- Joins a crane's arm carriage to its lift.
- Datum: midway between two rail carriages, on the mast's centre line; y to the side, z up.
- Behind: carriages at y -22, z ±100, each 60 x 98, M8 on 40 x 40. Flush with their faces, a belt anchor at y 3 to 57, z ±49, with M5 at y 10 and 50, z ±41.
- Also behind: an energy chain, 48 wide, at y -110; M5 at z 100, 22 apart. Its cables go on to the front.
- In front: the edge of a 15 mm deck at z 27.5, y ±80, and two 12 mm ribs below it at y ±68, down to z -130.
- End buffers of rubber, 30 mm across and 30 high, strike from above and below at y -22, centred 7.5 in front of the carriages' faces.
- Load: about 35 kg with a full pod, centred 250 in front. The arm reaches the pod, 15 kg of this, out up to 515 to the side.
- 24 a year.

Everything the crane lifts hangs on this plate, so it has to be stiff and flat where the rail carriages sit. It is milled from 6061 plate, 15 mm thick, and anodised.

The load bends it with 35 x 9.81 x 0.25 = 86 N m. Through the row of deck screws about 144 mm of width is left, so the stress is 16 MPa even without help from the ribs. The carriages share the moment as 86 / 0.2 = 430 N each. With the pod reached out to the side, 15 x 9.81 x 0.515 = 76 N m more act in the plate's own plane. That adds only 2 MPa, but 76 / 0.2 = 380 N sideways on each carriage.

It is 328 mm high, 15 mm more than the carriages at each end, to keep the buffers off the carriages' wipers. The rubber reaches 6 mm over the carriages' end caps, and the weight alone, 343 N on the 430 mm2 that the plate's 15 mm edge covers, at a modulus of about 4 MPa, squeezes its 30 mm by up to 6 mm. With a plate of 300 mm, only 1 mm more than the carriages at each end, the rubber would strike the caps. The 15 mm are half the rubber's height, and leave 9 mm for a strike at speed. The mast's designer is asked to set each buffer 14 mm further out than for a plate of 300 mm, so that the lift keeps its stroke.

Deck and ribs are screwed on from behind with M6. Those heads are sunk 7 mm, because the belt anchor lies over one of them.

An ear reaches out to y -134, level with the chain's edge. It has a window of 26 x 84 mm through which the cables pass to the front, and holes for cable ties on both sides of it.

The model, in CadQuery:

```python
"""Saddle. x = 0 is the mast's face, 45 behind the plate."""

import cadquery as cq

CLEARANCE = {5: 5.5, 6: 6.6, 8: 9}
CAP_HEAD = {5: 8.5, 6: 10, 8: 13}
TIE_HOLE = 5.5
TIE_SPAN = 16


def both(half, middle=0):
    return (middle - half, middle + half)


def grid(xs, ys):
    return [(x, y) for x in xs for y in ys]


RAIL_TOP = 45
RAIL_BX, RAIL_BY = 40, 40
CHAIN_END = 40
CHAIN_M = 5

DECK_TOP = -22
DECK_T = 15
LIFT_BELT_Y = 30
LIFT_RAIL_Y = -22
LIFT_SPAN = 200
SADDLE_T, SADDLE_H, SADDLE_DROP = 15, 328, 57  # its middle lies so far under the level from which DECK_TOP counts
SADDLE_FRONT = RAIL_TOP + SADDLE_T
RIB_Y = both(68)
LIFT_CHAIN_PITCH, LIFT_CHAIN_LINKS = 33, (15, 21)  # links: of the fixed and the moving run, as drawn
LIFT_CHAIN_Y = -110
LIFT_CHAIN_Z = 318 + LIFT_CHAIN_PITCH * (LIFT_CHAIN_LINKS[0] - LIFT_CHAIN_LINKS[1])

# Places on the front, as (y, z)
SADDLE_SCREWS = [
    (y, z + dz)
    for z in both(LIFT_SPAN / 2)
    for y, dz in grid(both(RAIL_BY / 2, LIFT_RAIL_Y), both(RAIL_BX / 2))
]
BELT_SCREWS = grid(both(20, LIFT_BELT_Y), both(41))
CHAIN_SCREWS = grid(both(11, LIFT_CHAIN_Y), [LIFT_CHAIN_Z - CHAIN_END / 2])
SADDLE_TIES = grid(both(TIE_SPAN / 2, LIFT_CHAIN_Y), both(50))

# Places on the back, as (z, y)
DECK_SCREWS = grid([SADDLE_DROP + DECK_TOP - DECK_T / 2], (-68, -22, 22, 68))
RIB_BACK_SCREWS = grid((-30, -110), RIB_Y)

front = cq.Workplane("YZ", origin=(SADDLE_FRONT, 0, 0))
back = cq.Workplane("ZY", origin=(RAIL_TOP, 0, 0))

low, high = both(SADDLE_H / 2)  # these edges meet the buffers, 15 beyond the carriages
plate = (
    cq.Workplane("YZ", origin=(RAIL_TOP, 0, 0))
    .polyline([
        (80, low),
        (80, high),
        (LIFT_CHAIN_Y - 24, high),
        (LIFT_CHAIN_Y - 24, -60),
        (-80, -90),
        (-80, low),
    ])
    .close()
    .extrude(SADDLE_T)
    .edges("|X")
    .fillet(8)
)

# the cables change sides
window = (
    cq.Workplane("YZ", origin=(RAIL_TOP, LIFT_CHAIN_Y, 0))
    .rect(2 * 13, 2 * 42)
    .extrude(SADDLE_T)
    .edges("|X")
    .fillet(8)
)

result = (
    plate.cut(window)
    .copyWorkplane(front)
    .pushPoints(CHAIN_SCREWS)
    .hole(CHAIN_M)
    .copyWorkplane(front)
    .pushPoints(SADDLE_TIES)
    .hole(TIE_HOLE)
    .copyWorkplane(front)
    .pushPoints(SADDLE_SCREWS)
    .cboreHole(CLEARANCE[8], CAP_HEAD[8] + 1, 8)
    .copyWorkplane(front)
    .pushPoints(BELT_SCREWS)
    .cboreHole(CLEARANCE[5], CAP_HEAD[5] + 1, 5)
    .copyWorkplane(back)
    .pushPoints(DECK_SCREWS + RIB_BACK_SCREWS)
    .cboreHole(CLEARANCE[6], CAP_HEAD[6] + 1, 7)
)
```
